- Retains the front window of a drone's zoom camera; dealers take it off to change a scratched glass.
- Datum: the front end of the camera's plastic barrel, z = 0, forward positive.
- The barrel is 80.3 mm in diameter at its end and 80.5 mm where the bezel may begin, at z = -4.5. It has three dimples at z = -2.4, 120° apart, for M2 set screws.
- The window is 80 mm across and 1 mm thick. It lies on a 1 mm foam ring, to be squeezed to 0.7 mm.
- Keep a clear view 75 mm across.
- No point may lie more than 70 mm from the ball's centre, at z = -51, or the camera could touch the ground.
- No glare into the lens. Rain, -30 to +50 °C.
- 400 a year.

Repeated opening needs threads that last, and the wall has room for only about 3 mm of them. Aluminium holds M2 there; plastic would strip. The shape is a plain ring and 400 a year is few, so it is turned from tube, with the three screw holes drilled and tapped in a jig. Black anodising stops glare.

The bore is 80.7 mm, which slips over the barrel with 0.1 to 0.2 mm all round. With an outside diameter of 87 mm the wall is 3.15 mm, so a 3 mm set screw does not stand out.

An inner step 6.2 mm from the back presses the glass and leaves the foam at 0.7 mm. The lip in front is 1.3 mm thick and 76.8 mm wide inside, bevelled toward the view. The ring is 7.5 mm long. With its front edge chamfered, its farthest point is 68.7 mm from the ball's centre.

CAD program (build123d, mm):

```python
"""Bezel. Its back is z = 0. Three set screws hold it on the barrel, and it presses the window on a foam ring."""

import math
from build123d import *

ADD = Mode.ADD
CUT = Mode.SUBTRACT
BARREL_R = 40.6
BARREL_Z = 51
BEZEL_R = 43.5
BEZEL_Z = (46.5, 54)
GLASS_R = 40
GLASS_T = 1
GLASS_SEAT = 0.7
BEZEL_SCREW_Z = 48.6
BEZEL_SCREW_WAYS = (30, 150, 270)


def tan(degrees):
    return math.tan(math.radians(degrees))


def polar(r, degrees):
    return r * math.cos(math.radians(degrees)), r * math.sin(math.radians(degrees))


def anticlockwise(corners):
    corners = [(*c, 0)[:3] for c in corners]
    return corners if sum(a[0] * b[1] - b[0] * a[1] for a, b in zip(corners, corners[1:] + corners[:1])) > 0 else corners[::-1]


def bends(corners):
    """Each corner with its blend radius, the ways in and out, and the angle turned there."""
    corners = anticlockwise(corners)
    for before, (x, y, r), after in zip(corners[-1:] + corners, corners, corners[1:] + corners[:1]):
        here = Vector(x, y)
        into, out = (here - Vector(*before[:2])).normalized(), (Vector(*after[:2]) - here).normalized()
        yield here, r, into, out, math.atan2(into.cross(out).Z, into.dot(out))


def outline(corners):
    """A face from corners (x, y) or (x, y, blend radius)."""
    blends = []
    for here, r, into, out, turn in bends(corners):
        reach = r * abs(math.tan(turn / 2))
        middle = here + (out - into).normalized() * r * (1 / math.cos(turn / 2) - 1) if r else here
        blends.append((here - into * reach, middle, here + out * reach))
    edges = []
    for (start, middle, end), following in zip(blends, blends[1:] + blends[:1]):
        if (end - start).length > 1e-6:
            edges.append(Edge.make_three_point_arc(start, middle, end))
        edges.append(Edge.make_line(end, following[0]))
    return Face(Wire(edges))


class Peg(BasePartObject):
    """A boss or hole of diameter d at level a, narrowing by its draft toward level b."""

    def __init__(self, d, a, b, draft=0, at=(0, 0), on=Plane.XY, mode=ADD):
        foot, h = Plane((*at, a), z_dir=(0, 0, b - a)), abs(b - a)
        solid = Solid.make_cone(d / 2, d / 2 - h * tan(draft), h, foot) if draft else Solid.make_cylinder(d / 2, h, foot)
        super().__init__(solid.moved(on.location), mode=mode)


class Turned(BasePartObject):
    """A profile of (radius, level) or (radius, level, blend) turned about a plane's normal."""

    def __init__(self, profile, on=Plane.XY, mode=ADD):
        super().__init__(Solid.revolve(outline(profile).moved(Plane.XZ.location), 360, Axis.Z).moved(on.location), mode=mode)


def radial(way, z):
    """A plane on the line of sight, looking outward."""
    return Plane((0, 0, z), z_dir=(*polar(1, way), 0))


GLASS_Z = BARREL_Z + GLASS_SEAT
BEZEL_H, BEZEL_SEAT, BEZEL_BORE, BEZEL_EYE = BEZEL_Z[1] - BEZEL_Z[0], GLASS_Z + GLASS_T - BEZEL_Z[0], BARREL_R - 0.25, GLASS_R - 1.6
BEZEL_INSIDE = [(BEZEL_BORE + 0.4, 0), (BEZEL_BORE, 0.4), (BEZEL_BORE, BEZEL_SEAT), (BEZEL_EYE, BEZEL_SEAT), (BEZEL_EYE, BEZEL_H - 0.8), (BEZEL_EYE + 0.8, BEZEL_H)]
BEZEL_OUTSIDE = [(BEZEL_R - 0.6, 0), (BEZEL_R, 0.6), (BEZEL_R, BEZEL_H - 1), (BEZEL_R - 1, BEZEL_H)]

with BuildPart() as bezel:
    Turned(BEZEL_OUTSIDE + BEZEL_INSIDE[::-1])
    for way in BEZEL_SCREW_WAYS:
        Peg(2, BEZEL_EYE, BEZEL_R + 1, on=radial(way, BEZEL_SCREW_Z - BEZEL_Z[0]), mode=CUT)

result = bezel.part
```
